A sweeper's dust filter slides out sideways from a housing. This part closes the housing's mouth, and staff must be able to remove it without tools.

Datum: the middle of the mouth's lower edge.
- Mouth: 164 mm wide, 158 mm high, in a flat stainless frame 220 mm wide and 168 mm high. The housing stands on a flat lid level with the datum.
- Two hand knobs with M6 studs screw into the frame at 98 mm to each side, 80 mm up.
- A foam pad, 184 × 166 mm, is glued to the inner face and pushes back with about 50 N when squeezed.
- Round each stud a steel spacer, 6.4 mm bore, 10 mm across and 4 mm long, is glued to the inner face. It seats the cover 4 mm off the frame, so that the knobs squeeze the 6 mm foam by a third and no more.
- The fan holds the housing under suction.
- Damp dust, frequent handling. 100 a year.

Suction pulls the cover on to its seat, so the knobs have only the foam to hold down. A flat plate does that. Taken as a strip 196 mm long between the knobs, 2 mm of stainless steel bows by about 0.2 mm under 50 N, which soft foam makes up for.

Stainless 304 needs no coating that grit and handling would scratch, so the laser-cut blank, once deburred all round, is the finished part.

It is 220 × 168 mm, the same as the frame. That covers the whole foam pad and leaves 12 mm outside each knob's axis. The lower edge is straight and stands level with the lid. All four corners are rounded to 4 mm for the hands: the lower two, if left square, could cut a hand once the cover is off. The two holes are 6.6 mm, so the studs pass freely even if the cover is put on slightly askew.

The part in OpenSCAD (millimetres):

```openscad
// Filter cover. Two knobs free it, and the filter slides out sideways.
//
// X runs across, Y up and Z outward, from the middle of the cover's lower edge on its inner face, 4 mm off the frame.

$fn = 96;

SIDES = [-1, 1];  // left, right, seen from outside
CLEAR = 6.6;  // ISO 273 clearance hole for M6
HOPPER_T = 2;
KNOB_PITCH = 196;
PLENUM = [168, 460, 160];
eps = 0.01;

module box_end(width, top = PLENUM[2] + 8) {
    offset(r = 4) offset(delta = -4)
        translate([-width / 2, 0]) square([width, top]);
}

module knob_spots() {
    for (side = SIDES)
        translate([side * KNOB_PITCH / 2, PLENUM[2] / 2, 0]) children();
}

difference() {
    linear_extrude(HOPPER_T) box_end(KNOB_PITCH + 24);
    knob_spots()
        translate([0, 0, -eps]) cylinder(d = CLEAR, h = HOPPER_T + 2 * eps);
}
```
